Finger pull for the padlock bar in a circuit breaker's face.

- It fits on the bar's tongue, 3 mm thick and 12 high, which reaches from 0.5 mm in front of the face plate to 9.5 mm behind it.
- It passes a slot 9 × 21 mm in the 1.5 mm face plate, and one of 8 × 20 in the 3 mm moulding behind. Both are centred on the tongue.
- Pushed in, it rests on the face plate and is the bar's stop.
- The bar's padlock hole begins 11 mm behind the plate's front and must stay free.
- To the right is the trip button's collar, 29 mm in diameter, 34 mm from the tongue's centre. A knob of 9 mm stands 33 mm below.
- One or two fingers pull it 18 mm, with up to 70 N.
- It should be easy to see. Indoor use.
- 240 a year.

At 240 a year a mould would not pay for so small a piece, so it is sintered from PA12 powder and dyed yellow.

The head is 19.5 mm deep and measures 10 × 24 mm, more than the slot, so it stops on the face plate. A wing 14 mm long is there for the finger. It points left, because the trip button's collar is only 14.5 mm from the head on the right. With 70 N at the middle of the wing, 490 N mm on 8 × 4.5 mm gives 18 MPa. In a head only as thick as the wing, the wing would lie flat on the face plate when the tab is pushed in, and no finger would get behind it. So the wing is in the front 4.5 mm of the deep head, which leaves 15 mm for a fingertip.

Behind the head a neck of 7.4 × 19.4 mm guides the tab in the moulding's slot with 0.3 mm a side. Its full section ends 9.5 mm behind the plate's front, 1.5 mm short of the padlock hole. That alone would leave the moulding's slot after 8 mm of the 18 mm pull. The bar, 3 mm thick, could then lie 2.5 mm to one side in the 8 mm slot, and the neck's square end could catch on the way back. A bevel cannot take up so much, as the walls beside the tongue are only some 2 mm thick. So the neck runs on to 21.5 mm behind the plate's front as four prongs 2 mm thick, two on each side of the bar, with 10 mm between upper and lower so that the 7 mm padlock hole stays free. At full pull they still reach 2 mm into the moulding's slot.

The pocket for the tongue measures 3.4 × 12.4 mm and is closed at the front by 18 mm. Its 0.4 mm of play is there because sintered PA12 varies by some 0.2 mm either way: with 0.1 mm, many tabs would not go on. The glue is a gap-filling epoxy. The tongue's 10 mm of length gives about 300 mm² of glued face, so 70 N is only 0.23 MPa.

The part in build123d (millimetres):

```python
"""Lock tab. The tongue is centred on x = z = 0; y runs to the rear from the back of the face plate, whose front is at y = -1.5."""

from build123d import *

LOCK_BAR_T = 3
LOCK_BAR_TONGUE = 12
LOCK_TAB_NECK = 8
LOCK_TAB_PLAY = 0.4  # for glue; sintered PA12 varies by 0.2 either way
FINGER_ROOM = 15  # between the wing and the face plate
PRONG_END, PRONG_GAP = 20, 10  # the prongs stay in the moulding's slot for the whole pull, and leave the padlock hole free
CUT = Mode.SUBTRACT
WAYS = {"x": (1, 0, 0), "y": (0, 1, 0), "z": (0, 0, 1)}


def across(axis, at):
    return {"x": Plane.YZ.offset(at), "y": Plane.XZ.offset(-at), "z": Plane.XY.offset(at)}[axis]


def push(sketch, axis, amount, mode):
    extrude(sketch, amount, dir=WAYS[axis], mode=mode)


def prism(axis, a, b, corners, mode=Mode.ADD):
    """An extruded outline; a third number rounds that corner."""
    points = [c[:2] for c in corners]
    if sum(p[0] * q[1] - p[1] * q[0] for p, q in zip(points, points[1:] + points[:1])) < 0:
        points.reverse()
    with BuildSketch(across(axis, a)) as outline:
        Polygon(*points, align=None)
        for u, v, radius in (c for c in corners if len(c) == 3):
            fillet(outline.vertices().sort_by_distance((u, v, 0))[0], radius)
    push(outline.sketch, axis, b - a, mode)


def pads(axis, a, b, w, h, spots=((0, 0),), r=0, mode=Mode.ADD):
    with BuildSketch(across(axis, a)) as outline:
        with Locations(*spots):
            RectangleRounded(w, h, r) if r else Rectangle(w, h)
    push(outline.sketch, axis, b - a, mode)


with BuildPart() as tab:
    pads("y", -1.5, PRONG_END, 7.4, 19.4)
    pads("y", -1.5 - FINGER_ROOM, -1.5, 10, 24, r=2)
    prism("y", -6 - FINGER_ROOM, -1.5 - FINGER_ROOM, [(-5, -12, 2), (5, -12, 2), (5, 12, 2), (-5, 12, 2), (-5, 4, 1.5), (-19, 4, 3), (-19, -4, 3), (-5, -4, 1.5)])
    pads("y", -3, LOCK_TAB_NECK, LOCK_BAR_T + LOCK_TAB_PLAY, LOCK_BAR_TONGUE + LOCK_TAB_PLAY, mode=CUT)
    pads("y", LOCK_TAB_NECK, PRONG_END, LOCK_BAR_T + LOCK_TAB_PLAY, 24, mode=CUT)  # behind its tongue the bar is higher
    pads("y", LOCK_TAB_NECK, PRONG_END, 10, PRONG_GAP, mode=CUT)

result = tab.part
```
